In an air gripper made 1,000 times a year, this block shuttles 10.8 mm along Y over two fixed pistons giving at least 375 N each way at 6 bar and standing 8 bar; the pistons project 14.7 mm from walls at Y ±21, about Z -13.5, and will follow its bores. From its centre and the guide seat at Z = 0, the pocket is 32.7 mm wide down to Z -18.5, then 29.4 mm to a floor at -29, with bays 43.6 x 21.6 mm down to -9.9, which widen at 45 degrees from their outer ends to the pocket, and corner notches at X ±12.15 to 16.35 reaching Y ±23.8; guides cover it beyond Y ±9.7. It carries 3 x 10 mm pins at X ±18 for 6.96 mm rollers starting at Z -0.55, two 4 x 4 mm magnets read by switches beside its lower half, and hardened 3 x 6 mm pins that meet stop screws at (12, 19.7) and (-12, -19.7), Z -23.3.

Magnetic switches must read through this block, so it is milled from stainless 303, then polished and nickel-plated for sliding.

The pocket less the travel and 0.2 mm at each end leaves 30.8 mm of length. That holds two blind bores 14.7 mm deep with a 1.4 mm web between them. Each bore is 30 mm wide and 26.15 mm high; its 636 mm² gives 381 N at 6 bar. It narrows at 45 degrees toward the floor, which frees the lower corners for magnets and stop pins. Those pins stand on flat floors that take the blow.

The rollers push well above the bore's axis and tip the block. Four runners, 2.6 mm long, reach under the guides and lengthen its base to 33.4 mm, from a runner's tip to the foot of the other end. Ears 42 mm across carry the roller pins. The upper part is 32.6 mm wide, for 0.1 mm of play, and the keel below is 29 mm to pass the narrower pocket.

The part in CadQuery (millimetres):

```python
"""Driver cylinder."""

import math
import cadquery as cq

NUT_H = 3.2
PIN_D = 3
PIN_L = 10
ANVIL_L = 6
BUSH_L = 3
PIN_SEAT_D = 2.98
REAM_STOCK = 0.2
ADJUSTER_L = 10
EDGE = 0.3  # chamfer on edges and lead-ins
DRILL_POINT = 140
BODY_W = 52
AXIS_Z = -13.5  # M5 air ports and pistons
ADJUSTER_X, ADJUSTER_Z, ADJUSTER_PROUD = 12, -23.3, 0.5  # the far wall repeats the near one
WALL = 5
POCKET_L = 29.4
POCKET_DEPTH = 29
TRACK_L, TRACK_DEPTH = 32.7, 18.5  # its flanks guide the driver cylinder
BAY_DEPTH = 9.9
POCKET_W = BODY_W - 2 * WALL
TRAVEL = 10.8
BORE_W, BORE_TOP, BORE_KNEE = 30, -1.4, -16.9  # oval; from the knee it narrows at 45 degrees, past adjuster and magnet
BORE_TOP_R, BORE_KNEE_R, BORE_FOOT_R = 7, 15, 10.5
WEB, ROOT_R, LEAD_IN, LEAD_IN_ANGLE = 1.4, 0.5, 0.6, 30
TRACK_PLAY, POCKET_GAP, STEP_GAP, KEEL_R = 0.1, 0.2, 0.3, 2.7
RUNNER_W, RUNNER_L, RUNNER_T = 3.4, 2.6, 3  # four tongues that slide under the guides
RUNNER_OUTER_R, RUNNER_INNER_R, RUNNER_ROOT_R = 1.9, 1, 1.5
EAR_L, EAR_W, EAR_R, EAR_ROOT_R = 42, 6, 2, 6.5  # carry the drive pins
DRIVE_PIN_X, DRIVE_PIN_DRILL_DEPTH, ROLLER_SEAT_Z, ROLLER_SEAT_W = 18, 7.6, -0.6, 7.6
MAGNET_D = 4
MAGNET_X = 11
MAGNET_Z = -25.2
MAGNET_DEPTH = 4.5
GLUE_GAP = 0.05
ANVIL_MOUTH_D, ANVIL_DRILL_D, ANVIL_UNREAMED = 3.4, 2.9, 0.5  # a hardened pin stands on a flat floor in each end and meets the stroke adjuster
ADJUSTER_TIP_Y = BODY_W / 2 + NUT_H + ADJUSTER_PROUD - ADJUSTER_L
DRIVER_L, DRIVER_W = TRACK_L - TRACK_PLAY, POCKET_W - TRAVEL - 2 * POCKET_GAP
DRIVER_TOP, DRIVER_UNDER = -TRACK_PLAY / 2, TRACK_PLAY / 2 - POCKET_DEPTH
KEEL_L, KEEL_TOP, EAR_UNDER = POCKET_L - 2 * POCKET_GAP, STEP_GAP - TRACK_DEPTH, STEP_GAP - BAY_DEPTH
BORE_DEPTH = (DRIVER_W - WEB) / 2
ANVIL_DEPTH = (DRIVER_W + TRAVEL) / 2 - ADJUSTER_TIP_Y
ANVIL_FLOOR = ANVIL_DEPTH + ANVIL_L
ROLLER_LIFT = 0.05
ROLLER_L = BUSH_L
DRIVE_PIN_DEPTH = PIN_L - ROLLER_L - ROLLER_LIFT


def quartered(quarter):
    """Corners (x, y, radius) of an outline, counter-clockwise, from those in its first quadrant."""
    half = quarter + [(-x, y, r) for x, y, r in reversed(quarter)]
    return half + [(-x, -y, r) for x, y, r in half]


def rounded(corners):
    """The face within corners (x, y, radius)."""
    points = [(x, y) for x, y, _ in corners]
    face = cq.Sketch().polygon(points + points[:1])
    for x, y, radius in corners:
        face = face.reset().vertices(cq.selectors.NearestToPointSelector((x, y, 0))).fillet(radius)
    return face.reset()


def drilled(d, depth, finished_d, finished_depth, mouth=0):
    """The room of a blind hole from z = 0 down: drill point, thread or reamed length, chamfered mouth."""
    top = finished_d / 2
    point = d / 2 / math.tan(math.radians(DRILL_POINT / 2))
    rim = [(top + mouth, 0), (top, -mouth)] if mouth else [(top, 0)]
    return (
        cq.Workplane("XZ")
        .polyline([(0, 0), *rim, (top, -finished_depth), (d / 2, -finished_depth), (d / 2, -depth), (0, -depth - point)])
        .close()
        .revolve(360, (0, 0, 0), (0, 1, 0))
    )


def bore_corners():
    """The oval bore about the air port's axis, its wide side toward the jaws."""
    x, top, knee = BORE_W / 2, BORE_TOP - AXIS_Z, BORE_KNEE - AXIS_Z
    return [(x, top, BORE_TOP_R), (-x, top, BORE_TOP_R), (-x, knee, BORE_KNEE_R), (0, knee - x, BORE_FOOT_R), (x, knee, BORE_KNEE_R)]


def driver_corners():
    """The driver cylinder seen from above: an ear at each side and a runner at each corner."""
    side, end = DRIVER_L / 2, DRIVER_W / 2
    return quartered([(EAR_L / 2, EAR_W / 2, EAR_R), (side, (EAR_W + EAR_L) / 2 - side, EAR_ROOT_R), (side, end + RUNNER_L, RUNNER_OUTER_R),
                      (side - RUNNER_W, end + RUNNER_L, RUNNER_INNER_R), (side - RUNNER_W, end, RUNNER_ROOT_R)])


def chamber():
    """The room of one bore, from its mouth at z = 0 down; the lead-in runs on through the runners."""
    bore = rounded(bore_corners())
    room = (
        cq.Workplane("XY", origin=(0, 0, -LEAD_IN))
        .placeSketch(bore)
        .extrude(LEAD_IN - BORE_DEPTH)
        .faces("<Z").edges().fillet(ROOT_R)
    )
    lead_in = (
        cq.Workplane("XY", origin=(0, 0, -LEAD_IN))
        .placeSketch(bore)
        .extrude(LEAD_IN + RUNNER_L + EDGE, taper=-LEAD_IN_ANGLE)
    )
    return room.union(lead_in)


pin_hole = drilled(PIN_D - REAM_STOCK, DRIVE_PIN_DRILL_DEPTH, PIN_SEAT_D, DRIVE_PIN_DEPTH, EDGE)
outline, bore = rounded(driver_corners()), chamber()

# Top with runners and ears
driver = (
    cq.Workplane("XY", origin=(0, 0, DRIVER_TOP))
    .placeSketch(outline)
    .extrude(EAR_UNDER - DRIVER_TOP)
    .faces(">Z").edges().chamfer(EDGE)
)
under_runners = (
    cq.Workplane("XY", origin=(0, 0, -RUNNER_T))
    .pushPoints([(0, (POCKET_W + DRIVER_W) / 4), (0, -(POCKET_W + DRIVER_W) / 4)])
    .rect(EAR_L, (POCKET_W - DRIVER_W) / 2)
    .extrude(-BAY_DEPTH)
)
driver = driver.cut(under_runners)

# Barrel, and the narrower keel that passes the sensor slots and slides on the pocket's floor
barrel = cq.Workplane("XY", origin=(0, 0, EAR_UNDER)).rect(DRIVER_L, DRIVER_W).extrude(KEEL_TOP - EAR_UNDER)
keel = (
    cq.Workplane("XY", origin=(0, 0, KEEL_TOP))
    .rect(KEEL_L, DRIVER_W)
    .extrude(DRIVER_UNDER - KEEL_TOP)
    .edges("|Z").fillet(KEEL_R)
    .faces("<Z").edges().chamfer(EDGE)
)
driver = driver.union(barrel).union(keel)

# Each end: a bore, a magnet's seat and an anvil's seat
for side in (1, -1):
    end = cq.Plane(origin=(0, side * DRIVER_W / 2, 0), xDir=(-side, 0, 0), normal=(0, side, 0))
    anvil = [(-ADJUSTER_X, ADJUSTER_Z)]
    driver = (
        driver.cut(bore.val().moved(end.location * cq.Location((0, AXIS_Z, 0))))
        .copyWorkplane(cq.Workplane(end))
        .pushPoints([(MAGNET_X, MAGNET_Z)]).hole(MAGNET_D + GLUE_GAP, MAGNET_DEPTH)
        .pushPoints(anvil).hole(ANVIL_MOUTH_D, ANVIL_DEPTH)
        .pushPoints(anvil).hole(PIN_SEAT_D, ANVIL_FLOOR - ANVIL_UNREAMED)
        .pushPoints(anvil).hole(ANVIL_DRILL_D, ANVIL_FLOOR)
    )

# Seats of the rollers and their drive pins
roller_seats = (
    cq.Workplane("XY", origin=(0, 0, ROLLER_SEAT_Z))
    .pushPoints([(DRIVE_PIN_X + ROLLER_SEAT_W / 2, 0), (-DRIVE_PIN_X - ROLLER_SEAT_W / 2, 0)])
    .slot2D(2 * ROLLER_SEAT_W, ROLLER_SEAT_W)
    .extrude(-ROLLER_SEAT_Z)
)
driver = driver.cut(roller_seats)
for x in (DRIVE_PIN_X, -DRIVE_PIN_X):
    driver = driver.cut(pin_hole.translate((x, 0, ROLLER_SEAT_Z)))

result = driver
```
